For a football robot's left foot we need a toe piece that kicks a 140 mm ball with some lift and covers the electronics behind; five a year. From the sole's middle (x outward, y backward, z up from its top, which is 14 mm above the ground), it is held by M3 threads at x = -18, 0 and 18, y = -85, and by a thread-forming screw from below at (37.5, -18). It must clear two load cells, 12 mm wide and 6 high at x = ±43 from y = -94 to -47, which move, and their heads and studs at y = -89; a 64 x 36 mm board centred at (0, -54), plugged from above at x = 27 with a cable that needs a tie; leads from the heel at x = ±43; and the ankle bracket, which spans x = -34 to 6 from y = -28.5 back, and over which the shin rolls. A kick gives about 60 N.

Ramp, cover and cable eye would be several pieces in sheet metal; as a PETG print with supports they are one.

The ramp rises at 40° from 2 to 26 mm. A 140 mm ball meets such a slope 70 x (1 - cos 40°) = 16 mm above the ground, right at the ramp's lower edge, so the kick pushes upward as well. The ramp is filled at 30%, except in the last 9 mm before the crest, where it is hollowed for the board to a skin of at least 1.8 mm under the slope and 1.5 mm at the sides, and three screws sink through it to a 4 mm floor.

In front the ramp is only 68 mm wide, which leaves the cells' ends and studs free; further back at least 2 mm stay free above each cell. Behind the crest the box is hollow, with 2 mm walls and a 4 mm roof, and a slot in the roof admits the plug. The cable is tied to an eye beside it. A wing on the outer side reaches the fourth screw, low openings pass the heel leads, and the rear top edge is bevelled for the rolling shin.

The part in build123d (millimetres):

```python
"""Left toe box."""

from build123d import *

M3_CLEAR = 3.2
M3_HEAD = 6
PILOT, PILOT_DEPTH = 2.3, 9  # for 2.9 thread-forming screws
TIE_SLOT = (3.2, 1.6)
X, Y, Z = Vector(1, 0, 0), Vector(0, 1, 0), Vector(0, 0, 1)
FOOT_BOARD_Y = -54
FOOT_W = 104
TOE = -92
CELL = (12, 47, 6)
CELL_X = 43
BOX_H, BOX_WALL, BOX_CREST, BOX_BACK, BOX_WING, BOX_BEVEL, RAMP_HALF = 26, 2, -66, -31, -14, 8.5, 34
BOX_FLOOR, BOX_SCREWS, WING_SCREW = 4, [(x, -85) for x in (-18, 0, 18)], (37.5, -18)
LUG_X, LUG_H = 34, 7
FOOT_PORT_X = 27


def seat(at, z=Z, x=None):
    return Plane(origin=at, x_dir=x, z_dir=z).location


CUT = Mode.SUBTRACT


def shape(points, r=0, mode=Mode.ADD):
    """A polygon with round corners, in the open sketch."""
    with BuildSketch(mode=Mode.PRIVATE) as outline:
        Polygon(*points, align=None)
        if r:
            fillet(outline.vertices(), r)
    add(outline.sketch, mode=mode)


def panel(x0, x1, y0, y1, r=0, mode=Mode.ADD):
    shape([(x0, y0), (x1, y0), (x1, y1), (x0, y1)], r, mode)


def block(x0, x1, y0, y1, z0, z1, mode=Mode.ADD):
    with Locations(((x0 + x1) / 2, (y0 + y1) / 2, (z0 + z1) / 2)):
        Box(abs(x1 - x0), abs(y1 - y0), abs(z1 - z0), mode=mode)


def drill(face, points, d, depth):
    """Holes that go into a face, against its normal."""
    with Locations(*[face * Pos(x, y, -depth / 2) for x, y in points]):
        Cylinder(d / 2, depth, mode=CUT)


def recess(face, points, width, height, depth):
    with Locations(*[face * Pos(x, y, -depth / 2) for x, y in points]):
        Box(width, height, depth, mode=CUT)


def prism(sketch, z0, z1, plane=Plane.XY, mode=Mode.ADD):
    extrude(plane.offset(z0) * sketch.sketch, amount=z1 - z0, dir=plane.z_dir, mode=mode)


def sketch():
    return BuildSketch(mode=Mode.PRIVATE)


def top(z):
    return Pos(0, 0, z)


def under(z):
    """The face that looks down at height z; its points are (x, -y)."""
    return seat((0, 0, z), -Z, X)


def flipped(points, sx=1, sy=1):
    return [(sx * x, sy * y) for x, y in points]


side = 1

half, nose, roof = FOOT_W / 2, TOE - 3, BOX_H - BOX_WALL
with BuildPart() as part:
    with sketch() as plan:
        shape([(-half, BOX_CREST), (half, BOX_CREST), (half, BOX_WING), (RAMP_HALF, BOX_WING), (RAMP_HALF, BOX_BACK), (-half, BOX_BACK)])
    prism(plan, 0, BOX_H)
    with sketch() as ramp:
        shape([(nose, 0), (BOX_CREST, 0), (BOX_CREST, BOX_H), (nose, 2)])
    prism(ramp, -half, half, Plane.YZ)
    with sketch() as eaves:
        for s in (1, -1):
            shape([(s * half, BOX_H - 2), (s * half, BOX_H), (s * (half - 2), BOX_H)])
    prism(eaves, -BOX_WING, -nose, Plane.XZ, CUT)
    with sketch() as bevel:  # clears the shin when the ankle rolls
        shape([(BOX_BACK - BOX_BEVEL, BOX_H), (BOX_BACK, BOX_H), (BOX_BACK, BOX_H - 6)])
    prism(bevel, -half, RAMP_HALF, Plane.YZ, CUT)
    for s in (1, -1):
        block(s * RAMP_HALF, s * half, nose, BOX_CREST - 5, 0, BOX_H, CUT)
        block(s * (CELL_X - 7), s * (CELL_X + 7), nose, BOX_CREST, 0, CELL[2] + 2, CUT)
        block(s * (CELL_X - 2), s * (CELL_X + 3), BOX_BACK - BOX_WALL, BOX_WING, 0, 7, CUT)  # heel cells' leads
    with sketch() as hollow:
        shape([(BOX_CREST - 2, 0), (BOX_BACK - BOX_WALL, 0), (BOX_BACK - BOX_WALL, roof - 5), (BOX_BACK - 6, roof - 2), (BOX_CREST - 2, roof - 2)])
    prism(hollow, BOX_WALL - half, half - BOX_WALL, Plane.YZ, CUT)
    with sketch() as room:
        shape([(-75, 0), (BOX_CREST, 0), (BOX_CREST, roof - 2), (BOX_CREST - 2, roof - 2), (-75, 15)])
    prism(room, -32.5, 32.5, Plane.YZ, CUT)
    recess(top(BOX_H), [(FOOT_PORT_X, FOOT_BOARD_Y)], 9, 16, 6)  # the bus plug goes in here
    with sketch() as lug:  # its cable is tied to this eye
        panel(FOOT_BOARD_Y - 3, FOOT_BOARD_Y + 3, BOX_H - 2, BOX_H + LUG_H, 1.5)
    prism(lug, LUG_X - 2.5, LUG_X + 2.5, Plane.YZ)
    recess(seat((LUG_X, FOOT_BOARD_Y + 3, BOX_H + LUG_H / 2), Y, Z), [(0, 0)], *TIE_SLOT, 6)
    drill(top(BOX_H), BOX_SCREWS, M3_HEAD + 0.4, BOX_H - BOX_FLOOR)
    drill(top(BOX_FLOOR), BOX_SCREWS, M3_CLEAR + 0.2, BOX_FLOOR)
    drill(under(0), flipped([WING_SCREW], 1, -1), PILOT, PILOT_DEPTH)
    if side < 0:
        mirror(about=Plane.YZ, mode=Mode.REPLACE)

result = part.part
```
